Cover the rollers and the raised strip on top of a slide's carriage. Zero is the underside of the carriage table, at its centre; the slide's body lies 1 mm lower.

The table has two load pads, x 25 to 40 on each side, 102 long and 15 high. A tool plate lies on them and must not touch the cover. Between the pads are ledges at z 12, and the strip's crest reaches about z 10. Ears, 11 high, extend to x ±37.5, y ±64. Two axles at y ±58.5, z 4.1 end at x ±37.9, with M3 threads for holding the cover. At each end a felt wiper, 47 x 2.5 x 3, must be held against the strip, whose top is at z −1.4.

At full overtravel the end plates stand 76 from the centre. Dust and light chips fall on it; it carries no load. We need 1,000 a year.

A thin shell with end caps, notches and openings would take long to mill, so it is moulded in ABS with 2 mm walls and 1° of draft.

It is 14 mm high, 1 mm below the pads, so the tool plate never rests on it. Its ceiling sits on the table's ledges at z 12, clear of the strip. At 133 mm long it encloses the ears and still stops 9.5 mm short of the end plates at full overtravel. The sides are cut away around the load pads, with 0.25 mm of gap at the top.

Shallow notches in the end caps hold the felts, which are glued in and pressed about 0.5 mm onto the strip.

The four countersunk side holes would need slides in the mould. At this volume they are drilled in a jig instead, and a plain two-plate mould does. Inner faces that shut off against the core slope by 3°. The ceiling's edges around the load pads are only 2 mm high, but upright they would drag on the mould as the cover comes out. They have 1° of draft too, which widens the gap by only 0.03 mm, from 0.25 mm at the top to 0.28 mm at the ceiling's underside.

CAD program (build123d, mm):

```python
"""Carriage cover."""

from math import radians, tan
from build123d import *

CLEAR = {3: 3.4, 4: 4.5, 5: 5.5}
BODY_W = 80
STRIP_Z = 76.5
TABLE_Z, TABLE_H, TABLE_L, PAD_W = 78, 15, 102, 15
COVER_L, COVER_H, COVER_R, COVER_EDGE_R, COVER_GAP = 133, 14, 2, 1.6, 0.25
COVER_WALL, COVER_INNER_R, COVER_ROOT_R, DRAFT, SHUT_OFF = 2, 0.6, 0.3, 1, 3
SINK_D = 5.6
STRIP_T = 0.1
ROLLER_Y = 58.5
ROLLER_D = 11
ROLLER_Z = STRIP_Z + STRIP_T + ROLLER_D / 2
AXLE_UP = ROLLER_Z - TABLE_Z
COVER_SCREW_X = BODY_W / 2 - AXLE_UP * tan(radians(DRAFT))
AXLE_HOLES = [(-ROLLER_Y, AXLE_UP), (ROLLER_Y, AXLE_UP)]
WIPER_L = 47
WIPER_UP = 1.1
CUT = Mode.SUBTRACT


def on_side(x, way, points):
    """Places (y, z) on a face that looks along x, the way given."""
    return Locations(*[Pos(x, y, z) * Rot(0, 90 * way, 0) for y, z in points])


def cover_room():
    """The hollow under the cover, open at both sides between the end caps, and notched for the wipers."""
    height = COVER_H - COVER_WALL
    with BuildPart() as room:
        with BuildSketch():
            RectangleRounded(BODY_W - 2 * COVER_WALL, COVER_L - 2 * COVER_WALL, COVER_INNER_R)
        extrude(amount=height, taper=DRAFT)
        fillet(room.edges().group_by(Axis.Z)[-1], COVER_ROOT_R)
        with BuildSketch(Plane.YZ):
            foot = TABLE_L + 2 * COVER_GAP + 2 * height * tan(radians(SHUT_OFF))
            Trapezoid(foot, height, 90 - SHUT_OFF, align=(Align.CENTER, Align.MIN))
        extrude(amount=BODY_W, both=True)
        with BuildSketch(Plane.XZ):
            Trapezoid(WIPER_L + 2 * COVER_GAP, WIPER_UP, 90 - SHUT_OFF, align=(Align.CENTER, Align.MIN))
        extrude(amount=COVER_L, both=True)
    return room.part


def cover_moulding():
    with BuildPart() as cover:
        with BuildSketch():
            RectangleRounded(BODY_W, COVER_L, COVER_R)
        extrude(amount=COVER_H, taper=DRAFT)
        fillet(cover.edges().group_by(Axis.Z)[-1], COVER_EDGE_R)
        add(cover_room(), mode=CUT)
        foot_gap = COVER_GAP + COVER_H * tan(radians(DRAFT))  # narrows to COVER_GAP at the cover's top
        with BuildSketch():
            with Locations((-BODY_W / 2, 0), (BODY_W / 2, 0)):
                Rectangle(2 * (PAD_W + foot_gap), TABLE_L + 2 * foot_gap)
        extrude(amount=TABLE_H, taper=DRAFT, mode=CUT)  # room for the load pads
    return cover.part


with BuildPart() as cover:
    add(cover_moulding())
    for way in (-1, 1):
        with on_side(way * COVER_SCREW_X, way, AXLE_HOLES):
            CounterSinkHole(CLEAR[3] / 2, SINK_D / 2, 2 * COVER_WALL, 90)

result = cover.part
```
